Under a sewing machine's cloth plate, this shaft carries the drive from a pinion at one end to a shuttle crank at the other. Measured from the crank end, the crank's 7.9 mm bore covers 0 to 15.7 mm with an M3 set screw at 12.9; two 7.9 mm iron bearings lie at about 23 to 39 and 124 to 158 mm; and the pinion, also bored 7.9 mm, covers 158.4 to 172.8 mm with an M4 set screw at 162.4, on the same side as the other. It turns at up to 400 a minute, oiled by hand, and passes at most 0.36 N·m; the yearly need is 1,000.

Everything on this shaft has the same 7.9 mm bore, so it can be one plain diameter of 7.86 mm, turned or ground from drawn C45. It then slides through both bearings from one end, and 0.04 mm of play leaves room for oil. Torsion is only 360 / (0.196 x 7.86³) = 4 N/mm²; the bores set the diameter, not strength.

Crank and pinion must not slip against each other, or the shuttle loses its timing. Each set screw therefore bears on a flat, 5 mm long and about 0.5 mm deep. The flats also keep the screws' burrs below the round surface, so the shaft can be drawn out again. Both lie on one side and are milled in one setting.

The length is 172.8 mm, flush with the pinion. The ends have 0.4 mm chamfers to enter the bores, and the steel stays bare.

CAD program (CadQuery, mm):

```python
"""Lower shaft."""

import cadquery as cq

PLAY = 0.04
FLOAT = 0.1
FLAT = 0.5  # depth of a set screw's flat
BOSS_X = 181
SHAFT = 7.9
SHAFT_END = 195.5
WHEEL_X = BOSS_X + FLOAT
PINION_HUB = 8
RACE_INSIDE = 38.5
CARRIER_RIGHT = 19
ARM_T = 3.42
SHUTTLE_CRANK_X, SHUTTLE_CRANK_T, ECCENTRIC_T = CARRIER_RIGHT + ARM_T + 0.3, 4.4, 5.6

HUB_SCREW = (RACE_INSIDE - SHUTTLE_CRANK_X + SHUTTLE_CRANK_T + ECCENTRIC_T) / 2
FLATS = HUB_SCREW, WHEEL_X + PINION_HUB / 2 - SHUTTLE_CRANK_X  # for the set screws of crank and pinion

length = SHAFT_END - SHUTTLE_CRANK_X
shaft = cq.Workplane("XY").circle((SHAFT - PLAY) / 2).extrude(length).faces("<Z or >Z").edges().chamfer(0.4)
for z in FLATS:
    shaft = shaft.cut(
        cq.Workplane("XY")
        .box(SHAFT / 2 + FLAT, 2 * SHAFT, 5, centered=(False, True, True))
        .translate((SHAFT / 2 - FLAT, 0, z))
    )

result = shaft
```
